At the end of a robot's forearm a casting links the tube to the wrist's tilting joint. 200 a year.

Datum: the joint's axis at the reducer's output face; x back along the forearm, y up, z away from the wrist.
- Reducer: pilot 112 × 3; nine M8, in three groups: two at radius 43, ±11.5°, and one at 23; a 5 mm pin at 34; grease fed at its centre, M12 × 1.5.
- Forearm tube: face at x 135, axis at z −8, pilot 180 × 4, ten M10 on 106, an 8 mm pin at radius 56.
- Wrist housing: a drum of 96 radius that turns below z −8.
- Cables: come up the tube and leave by an M32 × 1.5 gland on the +z side, toward the joint's axis.
- Earth lug: M6, on top.
- Zero: a reamed 4 mm pin hole on top, at z 10, which lines up with one in the wrist housing's drum at the joint's zero.
- Flat cover, 114 across, three M4 on 92.

Load: 110 kg, 225 beyond the axis; peak torque 1,029 N m.

The tube's axis runs almost through the reducer's face, so the wrist's drum takes up half the space where a straight end would be. The head has to step aside to +z and still hold a cable way. That shape suits a sand casting in A356, heat-treated to T6 and then milled.

On the wrist's side the body is cut back to 101 from the axis, 5 clear of the drum. On the other side an open pocket of 60 radius lets a fitter reach the nine bolts. Their heads and hardened washers sink under its floor at z 22, so the cover lies flat over them and over the grease plug.

The cables' passage is cored from the tube's face, with corners of R8 and R6 where it goes through the flange. The gland sits in a recess of 52, wide enough for a socket, and slants outward by 30°, so the cables cross the joint's axis and bend little as it tilts. The cover's edge reaches into that recess and leaves only 44, so the gland is tightened before the cover goes on, but after the nine bolts, since it stands over two of them. The cover is then tipped in under the gland. A boss on top brings the earth screw out to a flat face. The pins lie in short radial slots, since the pilots do the centring.

The part in FreeCAD (millimetres):

```python
"""Forearm head."""

import math

import FreeCAD as App
import Part
from FreeCAD import Vector

FOREARM = 1000
J4_FACE = -467
FORE_PLANE = -475
TRUE_FIT = 0.02  # a dowel's slot is this much wider than the dowel
LEAD = 1  # lead-in of seats and spigots
DOWEL_FREE = 2  # a dowel that only clocks a piece lies in a slot, which is this much longer than wide and points at the piece's centring
DRILL_POINT = 140
COARSE = {4: 0.7, 6: 1, 10: 1.5}
CLEAR = {8: 9}
WASHERS = {8: (8.4, 15, 1.6)}  # ISO 7092 for M8: bore, outside, thickness
PLUG = 12
FINE = 1.5
WRIST_GLAND = 32
PLUG_SEAT, PLUG_SUNK = 20, 5
ZERO_HOLE, ZERO_DEEP = 4, 8  # a pin in this hole lines up with one in the wrist housing at the joint's zero


class R42:
    carrier = 112
    pilot = 3
    bolt = 8
    bolts = ((43, -11.5), (43, 11.5), (23, 0))
    dowel = 5
    dowel_at = 34


class FORE:
    end = 865
    collar = 206
    pilot = 180
    tip_screw = 10
    tip_pcd = 106
    tip_bore = 78
    dowel = 8


RING_PILOT = 4
TUBE_SCREWS = 10
TIP_TAP = 32
DOWEL_OUT = 3  # a ring's dowels are pressed into it, this far outside the circle of its screws


class HEAD_END:
    r = 88
    pocket = 60
    floor = 22
    cover_at = 46


HEAD_CUTBACK, HEAD_LAND, HEAD_BOSS = 101, 128, (94, 26)
HEAD_EASE = 8  # radius in the corners of the harness's cored way through the head's flange
HEAD_GLAND, GLAND_SLANT, GLAND_ROOM = (72, 42), 30, 52  # the harness leaves by the pocket, across the axis of J4, with room for a socket
HEAD_ROWS = [(-83, 12, -20, 24, (3, 3), -8), (-74, 40, -24, 27, (4, 4), -8), (-50, 68, -36, 31, (4, 4), -8), (0, 84, -62, 44, (3.5, 3), -8), (40, 90, -86, 64, (2.8, 2.5), -8),
             (80, 99, -105, 88, (2.2, 2.1), -8), (110, 103, -111, 95, (2, 2), -8), (135, 103, -111, 95, (2, 2), -8)]
X, Y, Z = Vector(1, 0, 0), Vector(0, 1, 0), Vector(0, 0, 1)


def play(d):
    """A spigot's clearance. It comes off the spigot, unless that is a bought reducer's."""
    return round(0.06 + d / 4000, 2)


def polar(r, angle):
    return r * math.cos(math.radians(angle)), r * math.sin(math.radians(angle))


def circle_of(d, count, first=0.0):
    return [polar(d / 2, first + 360 * k / count) for k in range(count)]


def facing(origin, way, x):
    """A placement on a face; way points out of the metal."""
    return App.Placement(Vector(*origin), App.Rotation(x, way.cross(x), way, "ZXY"))


def shifted(on, x=0.0, y=0.0, z=0.0):
    return on.multiply(App.Placement(Vector(x, y, z), App.Rotation()))


HEAD_MID = FORE_PLANE - J4_FACE
CENTRE = [(0, 0)]


def point_of(d):
    return d / 2 / math.tan(math.radians(DRILL_POINT / 2))


def outline(points):
    """A face in XY through corners (x, y) or (x, y, radius)."""
    knees = []
    for a, b, c in zip(points[-1:] + points[:-1], points, points[1:] + points[:1]):
        here = Vector(b[0], b[1], 0)
        if len(b) == 2:
            knees.append((here,))
            continue
        u = (Vector(a[0], a[1], 0) - here).normalize()
        v = (Vector(c[0], c[1], 0) - here).normalize()
        half = u.getAngle(v) / 2
        leg = b[2] / math.tan(half)
        knees.append((here + u * leg, here + (u + v).normalize() * (b[2] / math.sin(half) - b[2]), here + v * leg))
    edges = []
    for knee, after in zip(knees, knees[1:] + knees[:1]):
        if len(knee) == 3:
            edges.append(Part.Arc(*knee).toShape())
        if (knee[-1] - after[0]).Length > 1e-6:
            edges.append(Part.makeLine(knee[-1], after[0]))
    return Part.Face(Part.Wire(edges))


def round_body(points, on=App.Placement()):
    """A half section (r, z) revolved about the placement's z."""
    face = outline(points)
    face.rotate(Vector(0, 0, 0), X, 90)
    return face.revolve(Vector(0, 0, 0), Z, 360).transformed(on.toMatrix())


def holes(half, on, spots):
    """The same round tool at each spot."""
    return [round_body([(0, half[0][1]), *half], shifted(on, x, y)) for x, y in spots]


def drill_end(core, deep):
    return [(core / 2, -deep), (0, -deep - point_of(core))]


def tapped(on, spots, d, depth, pitch=None, through=0):
    pitch = pitch or COARSE[d]
    core = round((d - pitch) * 10) / 10
    deep = max(depth + 2 * pitch, through)
    return holes([(d / 2, 0.5), (d / 2, -depth), (core / 2, -depth), *drill_end(core, deep)], on, spots)


def bored(on, d, depth):
    r = d / 2
    return holes([(r + LEAD, 0.5), (r + LEAD, 0), (r, -LEAD), (r, -depth), (0, -depth)], on, CENTRE)


def spotted(on, spots, d, above):
    return holes([(d / 2, above + 0.5), (d / 2, 0), (0, 0)], on, spots)


def drilled(on, spots, d, depth):
    return holes([(d / 2, 0.5), *drill_end(d, depth)], on, spots)


def reamed(on, d, depth):
    deep = depth + 2
    return holes([(d / 2, 0.5), (d / 2, -deep), *drill_end(d - 0.15, deep)], on, CENTRE)


def dowel_slot(mouth, d, depth):
    """A dowel's slot, along the mouth's x."""
    r = (d + TRUE_FIT) / 2
    a = (d + DOWEL_FREE) / 2 - r
    edges = [Part.makeLine(Vector(-a, -r, 0), Vector(a, -r, 0)),
             Part.Arc(Vector(a, -r, 0), Vector(a + r, 0, 0), Vector(a, r, 0)).toShape(),
             Part.makeLine(Vector(a, r, 0), Vector(-a, r, 0)),
             Part.Arc(Vector(-a, r, 0), Vector(-a - r, 0, 0), Vector(-a, -r, 0)).toShape()]
    return Part.Face(Part.Wire(edges)).extrude(Vector(0, 0, -depth)).transformed(mouth.toMatrix())


def spline(points, start, end):
    """A cubic spline through evenly spaced parameters, with given end derivatives."""
    last = len(points) - 1
    poles = [points[0], points[0] + start * (1 / 3), *points[1:-1], points[-1] - end * (1 / 3), points[-1]]
    for _ in range(40):  # settles the inner poles
        for j in range(1, last):
            before = 1 / 4 if j == 1 else 1 / 6
            after = 1 / 4 if j == last - 1 else 1 / 6
            poles[j + 1] = (points[j] - poles[j] * before - poles[j + 2] * after) * (1 / (1 - before - after))
    curve = Part.BSplineCurve()
    curve.buildFromPolesMultsKnots(poles, [4] + [1] * (last - 1) + [4], [float(k) for k in range(last + 1)], False, 3)
    return curve.toShape()


def section(x, half, z0, z1, powers, mid):
    """The outline across x: a power of 2 is an ellipse, 5 nearly square."""
    edges = []
    for high, power in zip((z1 - mid, z0 - mid), powers):
        turns = [k * math.pi / 400 for k in range(401)]
        fine = [Vector(x, half * math.copysign(abs(math.cos(t)) ** (2 / power), math.cos(t)), mid + high * (math.sin(t) ** (2 / power) if 0 < k < 400 else 0))
                for k, t in enumerate(turns)]
        run = [0.0]
        for a, b in zip(fine, fine[1:]):
            run.append(run[-1] + (b - a).Length)
        points, i = [fine[0]], 0
        for k in range(1, 12):
            s = run[-1] * k / 12
            while run[i + 1] <= s:
                i += 1
            points.append(fine[i] + (fine[i + 1] - fine[i]) * ((s - run[i]) / (run[i + 1] - run[i])))
        points.append(fine[-1])
        start, end = [Vector(0, 0, way * high).normalize() * (run[-1] / 12) for way in (1, -1)]
        edges.append(spline(points, start, end))
    return Part.Wire(edges)


def flowing(rows, count=22):
    """A smooth solid along x through rows, lofted at even steps so that it doesn't bulge."""
    flat = [(*r[:4], *r[4], r[5]) for r in rows]
    steps = [math.hypot(b[0] - a[0], max(abs(v - u) for u, v in zip(a[1:4], b[1:4]))) for a, b in zip(flat, flat[1:])]
    rates = [[(v - u) / h for u, v in zip(a, b)] for a, b, h in zip(flat, flat[1:], steps)]
    slopes = [rates[0], *([2 * p * q / (p + q) if p * q > 0 else 0 for p, q in zip(a, b)] for a, b in zip(rates, rates[1:])), rates[-1]]
    wires = []
    for i in range(count):
        s, k = i * sum(steps) / (count - 1), 0
        while k < len(steps) - 1 and s > steps[k]:
            s, k = s - steps[k], k + 1
        t, h = s / steps[k], steps[k]
        r = [(1 + 2 * t) * (1 - t) ** 2 * a + t * (1 - t) ** 2 * h * p + t * t * (3 - 2 * t) * b + t * t * (t - 1) * h * q
             for a, b, p, q in zip(flat[k], flat[k + 1], slopes[k], slopes[k + 1])]
        wires.append(section(*r[:4], r[4:6], r[6]))
    return Part.makeLoft(wires, True, False, False, 8)


def boss(on, d, height):
    """A cast round boss that ends at the plane."""
    return Part.makeCone(d / 2 + height / 8, d / 2, height, Vector(0, 0, -height)).transformed(on.toMatrix())


def bolt_spots(r):
    return [polar(at, angle + 120 * k) for k in range(3) for at, angle in r.bolts]


def carrier_cuts(r, floor):
    """Where a link is screwed to a carrier: z = 0 on the carrier's face, heads and hardened washers sunk under the floor."""
    _, washer, thick = WASHERS[r.bolt]
    grip = floor - r.bolt - 1 - thick
    seats = shifted(App.Placement(), z=grip)
    return [bored(facing((0, 0, -r.pilot), -Z, X), r.carrier + play(r.carrier), r.pilot),
            spotted(seats, bolt_spots(r), washer + 1, floor - grip),
            drilled(seats, bolt_spots(r), CLEAR[r.bolt], grip + 1)]


def tip_cuts(a, face):
    """The collar at a tube's far end: the screws go in through the tube."""
    return [bored(face, a.pilot, RING_PILOT),
            tapped(shifted(face, z=-RING_PILOT), circle_of(a.tip_pcd, TUBE_SCREWS), a.tip_screw, TIP_TAP)]


def pocket(hoof):
    """The open pocket of a hoof, with draft."""
    return round_body([(0, hoof.floor), (hoof.pocket, hoof.floor, 2), (hoof.pocket + 5, 280), (0, 280)])


def grease_inlet(hoof):
    """In the middle of a pocket's floor, under its cover; it opens onto the reducer's first gears."""
    on = shifted(App.Placement(), z=hoof.floor - PLUG_SUNK)
    return [spotted(on, CENTRE, PLUG_SEAT, PLUG_SUNK), tapped(on, CENTRE, PLUG, 16, FINE, hoof.floor)]


HEAD_FACE = facing((FOREARM - FORE.end, 0, HEAD_MID), X, Y)
HEAD_EARTH = facing((HEAD_BOSS[0], FORE.collar / 2 + 2, HEAD_BOSS[1]), Y, -X)
HEAD_PORT = facing((HEAD_GLAND[0], 0, HEAD_GLAND[1]), Vector(-math.cos(math.radians(GLAND_SLANT)), 0, math.sin(math.radians(GLAND_SLANT))), Y)
HEAD_RELIEF = [(-120, -130), (HEAD_CUTBACK + 18, -130), (HEAD_CUTBACK, 0), (HEAD_CUTBACK + 18, 130), (-120, 130)]


def head_cuts():
    return [*carrier_cuts(R42, HEAD_END.floor),
            tapped(shifted(App.Placement(), z=HEAD_END.floor), circle_of(2 * HEAD_END.cover_at, 3, 60), 4, 9),  # cover screws
            *tip_cuts(FORE, HEAD_FACE),
            tapped(HEAD_PORT, CENTRE, WRIST_GLAND, 17, FINE, 58),  # gland
            *grease_inlet(HEAD_END),
            tapped(HEAD_EARTH, CENTRE, 6, 14),  # earth screw
            reamed(facing((0, HEAD_END.r - 4, 10), Y, -X), ZERO_HOLE, ZERO_DEEP)]  # zero hole


def head_skin():
    ridge = outline([(-130, 2), (0, -1), (130, 2), (0, 5)]).extrude(Vector(0, 0, 260))
    ridge = ridge.transformed(facing((-130, 0, 0), X, Y).toMatrix())
    relief = outline(HEAD_RELIEF).extrude(Vector(0, 0, -130)).translated(Vector(0, 0, 2))
    skin = flowing(HEAD_ROWS).cut(relief.cut(ridge))  # room for the wrist housing
    land = boss(facing((0, 0, -R42.pilot), -Z, X), HEAD_LAND, 8)
    return skin.fuse([land, boss(HEAD_EARTH, 30, 30)]).removeSplitter()


def head_room():
    neck = FORE.tip_bore / 2 - 3
    room = round_body([(0, -25), (80, -25, 4), (76, -46, 10), (50, -62, 10), (0, -62)], HEAD_FACE)
    room = room.common(Part.makeBox(200, 200, 100, Vector(0, -100, 8)))
    bore = round_body([(0, -22), (neck, -22, HEAD_EASE), (neck, 1 - RING_PILOT), (0, 1 - RING_PILOT)], HEAD_FACE)
    way = outline([(-37, 16, HEAD_EASE), (37, 16, HEAD_EASE), (18, 40, 6), (-18, 40, 6)]).extrude(Vector(0, 0, -8))
    way = way.transformed(shifted(HEAD_FACE, z=-20).toMatrix())
    wall = Part.makeCylinder((GLAND_ROOM + 8) / 2, 43, Vector(0, 0, -13)).transformed(HEAD_PORT.toMatrix())  # wall of the gland
    return room.fuse([way, bore]).removeSplitter().cut(wall)


def gland_recess():
    return Part.makeCylinder(GLAND_ROOM / 2, 40).transformed(HEAD_PORT.toMatrix())


def make_forearm_head():
    head = head_skin()
    for tool in pocket(HEAD_END), gland_recess(), head_room():
        head = head.cut(tool)
    for tools in head_cuts():
        head = head.cut(tools)
    carrier_slot = facing((R42.dowel_at, 0, 0), -Z, X)
    tip_slot = facing((FOREARM - FORE.end - RING_PILOT, 0, HEAD_MID + FORE.tip_pcd / 2 + DOWEL_OUT), X, Z)
    head = head.cut(dowel_slot(carrier_slot, R42.dowel, R42.dowel + 1))
    head = head.cut(dowel_slot(tip_slot, FORE.dowel, FORE.dowel + 1))
    return head.removeSplitter()


result = make_forearm_head()
Part.show(result)
```
